A battery pack turns on a fixed 25 mm tube inside a glider. This piece fixes the tube to a frame disc and takes the pack's end thrust.

Measured along the tube from the disc's front face:

- The disc is 4 mm thick. M4 × 10 screws come through it, 18 mm either side of the axis.
- The tube has a 5 mm dimple at 4 mm, for locking. It is 1.5 mm deep and lies a quarter turn round from the screws.
- The pack's plain bearing presents a flange of 35 mm diameter at 15.5 mm, and needs 0.2 mm of end play.
- The pack's gear turns round this piece. Its recess is 48 mm in diameter from 5 to 9 mm, then its bore is 35.1.
- When the drive runs into its stop, 10 N·m passes from tube to disc. Jolts push with up to 350 N.
- Dry. Required yearly: 12.

The gear leaves a stepped space, and the hub follows it. I turn it from 6061-T6 bar with a flange 46 mm in diameter and 8 thick, then a 34 mm boss to 15.3 mm. The flange enters the gear's recess with 1 mm to spare all round and in depth. The boss ends 0.2 mm short of the bearing and backs most of its flange.

Two tapped holes in the flange take 6 mm of each M4 screw. At 10 N·m they share 10 / 0.036 = 278 N each. One M4 set screw through the flange enters the tube's dimple and carries the same torque as about 850 N of shear. With a jolt's 350 N along the tube that makes 920 N, near 105 MPa. Friction alone would not be safe.

The 25.05 mm bore has a lead-in at each end, so the hub slides along the tube without scraping its coating.

The part in build123d (millimetres):

```python
"""Column hub."""

import math
from build123d import *

FORE = (1, 0, 0)
PORT = (0, 1, 0)
SIDES = (1, -1)
LEAD_IN = 0.5
END_PLAY = 0.2
STRING_L = 223
DISC_T = 4
AFT_DISC_AT = 188
DECK_AT = AFT_DISC_AT + DISC_T
CUP_PROUD = 1
DECK_L = STRING_L + 2 * CUP_PROUD
MID_DISC_AT = DECK_AT + DECK_L
COLUMN_D = 25
HUB_AT, HUB_D, HUB_T, HUB_SCREW_Y, BOSS_D = MID_DISC_AT + DISC_T, 46, 8, 18, 34
ROLL_AT = 438
BUSH_FLANGE = (35, 1.5)


def clock(r, angle):
    return r * math.sin(math.radians(angle)), r * math.cos(math.radians(angle))


def spot(point, way, across=None):
    """A place whose z axis points along the way."""
    return Plane(origin=point, z_dir=way, x_dir=across or (PORT if abs(way[0]) > 0.9 else None)).location


def radial(x, r, angle):
    return spot((x, *clock(r, angle)), (0, *clock(1, angle)), FORE)


def on_face(x, points, way=FORE):
    return [spot((x, y, z), way) for y, z in points]


def lower(places, depth):
    return [place * Pos(0, 0, -depth) for place in places]


HUB_SCREWS = [(s * HUB_SCREW_Y, 0) for s in SIDES]


def half_section(*points):
    """Points (along, radius), for a revolve about X."""
    with BuildSketch() as sketch:
        Polygon(*points, align=None)
    return sketch.sketch


def drill(places, d, depth, start=0):
    with Locations(*lower(places, start)):
        Cylinder(d / 2, depth - start, align=(Align.CENTER, Align.CENTER, Align.MAX), mode=Mode.SUBTRACT)


def bored(outline, d=COLUMN_D + 0.05):
    """Closes an outline round a bore with a lead-in at each end."""
    start, end, r = outline[0][0], outline[-1][0], d / 2
    return half_section(*outline, (end, r + LEAD_IN), (end - LEAD_IN, r), (start + LEAD_IN, r), (start, r + LEAD_IN))


def hub_outline():
    end = ROLL_AT - BUSH_FLANGE[1] - END_PLAY - HUB_AT
    return [(0, HUB_D / 2), (HUB_T, HUB_D / 2), (HUB_T, BOSS_D / 2), (end - LEAD_IN, BOSS_D / 2), (end, BOSS_D / 2 - LEAD_IN)]


with BuildPart() as hub:
    revolve(bored(hub_outline()), Axis.X)
    drill(on_face(HUB_T, HUB_SCREWS), 4, HUB_T)
    drill([radial(HUB_T / 2, HUB_D / 2, 0)], 4, HUB_D / 2)

result = hub.part
```
